- Rear eye of a hydraulic cylinder that helps a robot's shoulder lift its load. Datum: the eye's centre, with the cylinder's axis along Z.
- Pivot: sealed spherical roller bearing 30x62x25, centred on the datum, held endwise. A fixed lug face lies 20 mm to one side of the centre, at y = -20; the lug is round, 36 mm in radius about the pivot.
- Barrel: 80 mm outside; its mouth lies at z = 51, with an M70x2 thread 14 mm deep.
- The eye must stand square to the cylinder's head, wherever the thread happens to end.
- The barrel's near end is dry and must breathe through an M8 filter plug.
- Pull: 28 kN in service, up to 49 kN before the relief disc bursts. It swings up to 17° each way, ten times a minute.
- Workshop dust; 3,000 a year.

The pull changes with every swing, so the eye and its neck are forged in one piece from 42CrMo4; 3,000 a year pay for the dies. They part in the eye's middle plane, with 5° of draft.

The eye is 84 mm across and 32 mm wide, which keeps 4 mm from the lug. The threaded end is wider and reaches over the lug's rim, which it clears by 1.7 mm at any swing. The eye's thinnest wall, at the circlip groove, is about 8 mm. Taking that over the full width, 49,000 / (2 x 8 x 32) = 96 MPa. The bearing sits between a 56 mm shoulder and the circlip.

A shoulder on the thread would stop the eye at a chance angle, so there is none. The cap is turned until the eye stands square, which moves it 1 mm in or out at most. The M70x2 thread runs on 12 mm outside the barrel, for a lock nut.

The breather hole lies 26 mm off the axis, where the plug's head clears the eye.

The part in build123d (millimetres):

```python
"""Balancer cap. The rear eye, on the barrel's dry end. It has no shoulder: it is turned until the eye stands square to the head, 1 mm in or out at most, and locked by its nut."""

import math
from typing import NamedTuple
from build123d import *

X, Y, Z = Vector(1, 0, 0), Vector(0, 1, 0), Vector(0, 0, 1)
LEAD_IN = 0.5
LARGE_RING_GRIP = 0.02
PITCH = {3: 0.5, 4: 0.7, 5: 0.8, 6: 1, 8: 1.25, 10: 1.5, 12: 1.75, 16: 2, 20: 2.5, 22: 1.5, 24: 3}  # Coarse threads, but for M22, which is fine
NOTCH = (6, 2, 3)
EYE_D = 84
EYE_W = 32
EYE_NECK = 40
FORGE_DRAFT = 5
EYE_BEARING, EYE_SHOULDER, EYE_CLIP = (30, 62, 25), 56, (65, 54, 2)  # DIN 472: groove, inside, thickness
BARREL = (51, 398)
CAP_THREAD = 70
CAP_DEPTH = 14
CAP_FACE = 38


class Holes(NamedTuple):
    """A pattern of holes: mouths, the way in, diameter and depth. Kinds: drill, tap, tap through, ream, flat, sunk, notch."""

    at: list
    way: Vector
    d: float
    depth: float
    kind: str = "drill"
    fine: float = 0

    @property
    def pitch(self):
        return self.fine or PITCH.get(self.d, 0)


def frame(origin, z, x=None):
    z = Vector(z)
    return Plane(Vector(origin), x_dir=x or (Y if abs(z.X) > 0.999 else X - z * z.X), z_dir=z)


def side(y):
    """The plane at y whose sketch coordinates are x and z."""
    return Plane.XZ.offset(-y)


def outline(points, plane=Plane.XY):
    """A face through (u, v) corners; (u, v, r) rounds that corner."""
    face = Face(Wire.make_polygon([p[:2] for p in points]))
    for u, v, r in (p for p in points if len(p) == 3):
        face = face.fillet_2d(r, [face.vertices().sort_by_distance((u, v, 0))[0]])
    return plane * face


def spin(profile, plane=Plane.XY, mode=Mode.ADD):
    """Revolves (radius, height) corners about the plane's normal."""
    section = outline(profile, Plane(plane.origin, x_dir=plane.x_dir, z_dir=-plane.y_dir))
    return revolve(section, Axis(plane.origin, plane.z_dir), mode=mode)


def rod(d, start, end, plane=Plane.XY, mode=Mode.ADD):
    return add(Solid.make_cylinder(d / 2, abs(end - start), plane.offset(min(start, end))), mode=mode)


def slab(points, plane, start, end, mode=Mode.ADD, taper=0):
    return extrude(outline(points, plane.offset(start)), abs(end - start), dir=plane.z_dir * math.copysign(1, end - start), taper=taper, mode=mode)


def seat(plane, d, depth):
    """Cuts a bore with its lead-in; the plane lies in its mouth and looks in."""
    spin([(0, 0), (d / 2 + LEAD_IN, 0), (d / 2, LEAD_IN), (d / 2, depth), (0, depth)], plane, Mode.SUBTRACT)


def drilled_depth(holes):
    return holes.depth + {"tap": 3 * holes.pitch, "ream": 2}.get(holes.kind, 0)


def drill(*patterns):
    cutters = []
    for holes in patterns:
        r, depth = holes.d / 2, drilled_depth(holes)
        profile = [(0, 0), (r, 0), (r, depth), (0, depth)]
        if holes.kind == "tap":
            core = r - holes.pitch / 2
            profile = [(0, 0), (r, 0), (r, holes.depth), (core, holes.depth), (core, depth), (0, depth + 0.36 * core)]
        if holes.kind == "sunk":
            profile = [(0, 0), (2.05 * r, 0), (r, 1.05 * r), (r, depth), (0, depth)]
        if holes.kind == "notch":
            profile = [(0, 0), (NOTCH[0] / 2, 0), (r, NOTCH[0] / 2 - r), (r, depth), (0, depth)]
        cutter = Solid.revolve(outline(profile, Plane.XZ), 360, Axis.Z)
        cutters += [frame(p, holes.way).location * cutter for p in holes.at]
    add(cutters, mode=Mode.SUBTRACT)


def stud(d, shoulder, length):
    """Corners of a threaded end with its relief, from the shoulder to the tip."""
    way, pitch = math.copysign(1, length), PITCH.get(d, 2)
    root = d / 2 - 0.7 * pitch
    return [(root, shoulder), (root, shoulder + way * 2 * pitch), (d / 2, shoulder + way * 2 * pitch), (d / 2, shoulder + length - way * 0.7 * pitch), (root, shoulder + length)]


CAP_HOLES = Holes([Vector(0, 26, BARREL[0] + CAP_DEPTH)], -Z, 8, BARREL[0] + CAP_DEPTH - CAP_FACE, "tap through")  # For the breather
BREATHER_SEAT = Holes([Vector(0, 26, CAP_FACE - 3)], Z, 14, 5, "flat")
EYE_SEAT = (frame(Y * EYE_W / 2, -Y), EYE_BEARING[1] - LARGE_RING_GRIP, (EYE_W + EYE_BEARING[2]) / 2)
EYE_GROOVE = (EYE_CLIP[0], EYE_BEARING[2] / 2, EYE_BEARING[2] / 2 + EYE_CLIP[2] + 0.15)


def eye_forging(neck, end):
    """A round eye on a neck, parted in its middle plane."""
    with BuildPart() as part:
        with BuildSketch(side(0)) as sketch:
            Circle(EYE_D / 2)
            Rectangle(neck, end, align=(Align.CENTER, Align.MIN))
            fillet(sketch.vertices().filter_by_position(Axis.Y, 1, end - 1), 8)
        for half in (EYE_W / 2, -EYE_W / 2):
            extrude(sketch.sketch, half, taper=FORGE_DRAFT)
        fillet(part.faces().filter_by(Axis.Y).edges(), 2)
    return part.part


def eye_bore():
    """The bearing lies between a shoulder and a circlip."""
    rod(EYE_SHOULDER, -EYE_W / 2, EYE_W / 2, side(0), Mode.SUBTRACT)
    seat(*EYE_SEAT)
    rod(*EYE_GROOVE, frame((0, 0, 0), Y), Mode.SUBTRACT)


def cap_forging(stock=0):
    r, end, lean = CAP_THREAD / 2 + stock, BARREL[0] + CAP_DEPTH + stock / 2, math.tan(math.radians(FORGE_DRAFT))
    crest = CAP_FACE - CAP_THREAD / 2 * lean + 1
    with BuildPart() as part:
        rod(2 * r, crest - 1, end + r * lean + 1)
        slab([(0, crest), (2 * r, crest + 2 * r * lean), (2 * r, end - r * lean), (0, end + r * lean), (-2 * r, end - r * lean), (-2 * r, crest + 2 * r * lean)], Plane.YZ, -EYE_D, EYE_D, Mode.INTERSECT)
        add(eye_forging(EYE_NECK + 16, BARREL[0]))
    return part.part


with BuildPart() as part:
    add(cap_forging())
    (r, start), (root, end) = stud(CAP_THREAD, BARREL[0], CAP_DEPTH)[-2:]
    spin([(0, end), (root, end), (r + 1, start - 1), (r + 1, end + 10), (0, end + 10)], mode=Mode.SUBTRACT)
    eye_bore()
    drill(CAP_HOLES, BREATHER_SEAT)

result = part.part
```
